- Stationary pole of an AC solenoid working in oil. It also closes the valve body's end and stops the armature.
- Datum: the body's end face, X toward the armature.
- Body: M20 x 1, tapped to 9.5 mm deep; a 22 mm gland, 3 mm deep, holds a 17.8 x 2.4 O-ring.
- Spool: a 13 mm retainer rests on the core's inner end at X -8; the 6 mm stem reaches X -3.5.
- A 4 mm push pin slides through on the axis.
- Pressure tube, 22 mm outside and 18 mm inside, joined oil-tight at X 18.
- Armature, about 18 mm, strikes the pole at X 22.
- Copper shading ring, 14.66 x 11.5 x 1 mm, held in the pole face and never struck.
- The coil slides over: 22.2 mm bore, with a room of 30.4 mm to X 3.2.
- 160 bar inside; 0.36 mWb peak flux at 60 Hz.
- 100,000 a year.

One piece has to carry flux, hold pressure and take a weld. Annealed 430 stainless does all three, turned from bar.

The pole is 17.95 mm with a 4.5 mm hole, 237 mm² behind the shading ring's groove, so 0.36 mWb gives 1.5 T there. The last 4 mm is a spigot that centres the tube for welding.

Pressure on the 22 mm seal pushes with 6.1 kN. The shank has 4.3 mm of full thread, about 48 MPa in shear. A 3 mm flange seats on the body and has flats 27 mm apart for a spanner.

The shading ring's groove is 1.4 mm deep, so the 1 mm ring lies 0.4 mm below the face. Three lugs, 1.5 mm wide, are staked over it, because the armature's blows would otherwise work it loose. An 11 mm counterbore at the inner end clears the spool's stem and leaves a face for the retainer.

CAD program (build123d, mm):

```python
"""Fixed core."""

from build123d import *

UNDER = (Align.CENTER, Align.CENTER, Align.MAX)
THREAD_D = 20
SHANK_L = 8
GLAND_L = 3
NECK_D = 18
FLANGE_D, FLANGE_FLATS, FLANGE_T = 30, 27, 3
TUBE_D = 22
TUBE_BORE = 18
TUBE_FROM = 18
WELD_SINK = 0.4
CORE_D, SPIGOT_D = TUBE_D - 0.05, TUBE_BORE - 0.05
POLE, CORE_HOLE = 22, 4.5
STEM_ROOM_D, STEM_ROOM_TO = 11, -2.5
SHADE_D, SHADE_BORE, SHADE_T, SHADE_DEPTH = 14.6, 11.4, 1, 1.4
STAKES, STAKE_L, STAKE_W = 3, 0.5, 1.5


def turned(*profile):
    """A round piece about X, from its (x, radius) outline."""
    with BuildPart() as piece:
        with BuildSketch():
            Polygon(*profile, align=None)
        revolve(axis=Axis.X)
    return piece.part


def rod(d, x0, x1, bore=0):
    return turned((x0, bore / 2), (x1, bore / 2), (x1, d / 2), (x0, d / 2))


def threaded_shank():
    """The core's shank, which screws into the body's end."""
    r = THREAD_D / 2
    return turned((-SHANK_L, 0), (-SHANK_L, r - 0.7), (0.7 - SHANK_L, r), (-GLAND_L, r), (-GLAND_L, NECK_D / 2), (0, NECK_D / 2), (0, 0))


staked = True

with BuildPart() as core:
    with BuildSketch(Plane.YZ):
        Circle(FLANGE_D / 2)
        Rectangle(FLANGE_FLATS, 2 * FLANGE_D, mode=Mode.INTERSECT)
    extrude(amount=FLANGE_T)
    add(threaded_shank())
    add(rod(CORE_D, FLANGE_T, TUBE_FROM))
    chamfer(core.edges().group_by(Axis.X)[-1], WELD_SINK)
    add(rod(SPIGOT_D, TUBE_FROM, POLE))
    for d, to in ((STEM_ROOM_D, STEM_ROOM_TO), (CORE_HOLE, POLE)):
        add(rod(d, -SHANK_L, to), mode=Mode.SUBTRACT)
    add(rod(SHADE_D, POLE - SHADE_DEPTH, POLE, SHADE_BORE), mode=Mode.SUBTRACT)
    if staked:  # lugs, driven over the shading ring from dents beside the groove
        with Locations(Plane.YZ.offset(POLE)), PolarLocations(SHADE_D / 2, STAKES):
            Box(2 * STAKE_L, STAKE_W, SHADE_DEPTH - SHADE_T, align=UNDER)
            with Locations((STAKE_L, 0)):
                Box(STAKE_L, STAKE_W, SHADE_DEPTH - SHADE_T, align=UNDER, mode=Mode.SUBTRACT)

result = core.part
```
